Outer body of an open ball bushing. It holds the other pieces; steel plates and balls carry the load.

Datum: axis and mid-length. Angles run from the top, anticlockwise seen from the rear. A 72° wedge from the axis, centred on 180°, stays open.

1. Slides by hand into a 26 H7 bore. Circlips DIN 471 26 × 1.2, grooves 24.6 mm over their outer edges.
2. A 2.5 mm screw tip stands 0.6 mm into the bore at 87.7°, mid-length.
3. Plates 18.5 × 5 mm at 116, 44, −28 and −100° snap in from outside and float. Their lugs are 5.9 mm wide.
4. Retainer inside: radius 11.3 mm, flats at 10.4 mm under the plates, edges 1 mm behind the wedge. Balls in it reach 10.38 mm.
5. End caps: radius 11.7 mm, flush at 18 mm. Barbs 2.5 mm wide, backs at 16.1 mm.
6. Greased, −20 to 80 °C. 50,000 a year. Tool side cores only at right angles.

The sleeve only guides and encloses, but it must flex for the snaps, so it is injection-moulded acetal. Two axial cores meet at mid-length, with 0.5° of draft each way.

The outside is 25.8 mm, 0.1 mm clear of the housing all round, which leaves the load to the plates. The bore has an 11.4 mm radius with four flats at 10.5 mm. These key the retainer and roof the ball tracks, 0.12 mm above the balls.

Each plate window is 18.8 × 5.2 mm, so the plate floats and its lugs catch 0.35 mm a side. Smaller windows beyond the circlip grooves take the caps' barbs. The side cores stand 90° apart and the plates 72°, so one wall of each window leans along its core.

Rails 0.9 mm thick beside the opening hold the retainer's edges. The screw hole's upper wall leans too, so its mouth is centred at 87°. It is 0.7 mm deep, 0.2 mm beyond the tip.

CAD program (CadQuery, mm):

```python
"""Sleeve."""

from math import cos, radians, sin, tan
import cadquery as cq

housing_d = 26  # housing bore 26 H7
length = 36
ring_span, ring_w, ring_root_d = 24.6, 1.3, 24.9  # grooves for circlips DIN 471 26 x 1.2
opening = 72  # degrees, for the shaft's support rail
draft = 0.5
loop_angles = [116 - 72 * k for k in range(4)]
slide_angles = [145 - 90 * k for k in range(4)]  # the moulds' side slides stand square to each other
sleeve_r, rim_fillet = 12.9, 0.4
sleeve_bore_r, roof_h = 11.4, 10.5  # at mid-length; a flat roofs each loop from the loaded row to the return row
seat_r, shoulder_x = 11.8, 14.1  # for the caps
window_l, window_w = 18.8, 5.2
catch_x, catch_l, catch_w = 15.2, 1.8, 2.9
hole_d, hole_depth, hole_angle = 3, 0.7, 87  # for the 2.5 tip of a locating screw, whose head seats on the housing before the tip bottoms
rail_r, rail_t = 8.5, 0.9
root_r = 12.2  # where the rails end inside the wall
cap_r = 11.7


def lean(depth, angle):
    return depth * tan(radians(angle))


def make_opening():
    """The wedge under the axis that clears the support rail."""
    half_w = lean(length, opening / 2)
    return (
        cq.Workplane("YZ")
        .polyline([(0, 0), (-half_w, -length), (half_w, -length)])
        .close()
        .extrude(length, both=True)
    )


def make_bore():
    """The room in the sleeve: round, with a flat roof over each loop and a seat for each cap."""
    roofs = [
        cq.Location((0, 0, 0), (0, 0, 1), angle) * cq.Location((0, roof_h + housing_d / 2, 0))
        for angle in loop_angles
    ]
    profile = cq.Sketch().circle(sleeve_bore_r).push(roofs).rect(housing_d, housing_d, mode="s").reset()
    seat = (
        cq.Workplane("YZ", origin=(shoulder_x, 0, 0))
        .circle(seat_r)
        .extrude(length / 2 - shoulder_x, taper=-draft)
    )
    return (
        cq.Workplane("YZ")
        .placeSketch(profile)
        .extrude(shoulder_x, taper=-draft)
        .union(seat)
        .mirror("YZ", union=True)
    )


def make_window(sill, size, width, loop_angle, slide_angle):
    """A cutter from the sill outwards, with one wall square to the sill and one along the slide."""
    drift = lean(window_w, slide_angle - loop_angle)
    return (
        cq.Workplane("YZ")
        .transformed(rotate=(0, 0, loop_angle))
        .polyline(
            [
                (-width / 2, sill),
                (width / 2, sill),
                (width / 2 + max(-drift, 0), sill + window_w),
                (-width / 2 - max(drift, 0), sill + window_w),
            ]
        )
        .close()
        .extrude(size / 2, both=True)
    )


ring_x = (ring_span - ring_w) / 2
wall = (
    cq.Sketch()
    .push([(0, sleeve_r / 2)])
    .rect(length, sleeve_r)
    .reset()
    .vertices(">Y")
    .fillet(rim_fillet)
    .reset()
    .push([(-ring_x, sleeve_r), (ring_x, sleeve_r)])
    .rect(ring_w, 2 * sleeve_r - ring_root_d, mode="s")
    .reset()
)
sleeve = cq.Workplane("XY").placeSketch(wall).revolve(360, (0, 0, 0), (1, 0, 0)).cut(make_bore())

# Rails beside the opening hold the retainer's edges
for side in (-1, 1):
    rail = (
        cq.Workplane("YZ")
        .transformed(rotate=(0, 0, 180 + side * opening / 2))
        .center(0, (rail_r + root_r) / 2)
        .rect(2 * rail_t, root_r - rail_r)
        .extrude(shoulder_x, both=True, taper=draft)
    )
    sleeve = sleeve.union(rail)
sleeve = sleeve.cut(make_opening())

# Windows for the plates and for the caps' barbs; one wall of each leans along its slide
for loop_angle, slide_angle in zip(loop_angles, slide_angles):
    window = make_window(roof_h, window_l, window_w, loop_angle, slide_angle)
    catch = make_window(cap_r, catch_l, catch_w, loop_angle, slide_angle)
    sleeve = (
        sleeve.cut(window)
        .cut(catch.translate((-catch_x, 0, 0)))
        .cut(catch.translate((catch_x, 0, 0)))
    )

# Locating hole, with the return track's outer wall under half of its floor; its upper wall leans along the slide
mouth = (
    cq.Workplane("XY")
    .transformed(rotate=(hole_angle, 0, 0))
    .workplane(offset=sleeve_r)
    .circle(hole_d / 2)
)
slide = radians(slide_angles[1])
slide_in = cq.Vector(0, sin(slide), -cos(slide)) * hole_d
leaning = cq.Solid.extrudeLinear(mouth.val(), [], slide_in)
hole = mouth.extrude(-hole_depth).intersect(cq.Workplane(obj=leaning))

result = sleeve.cut(hole)
```
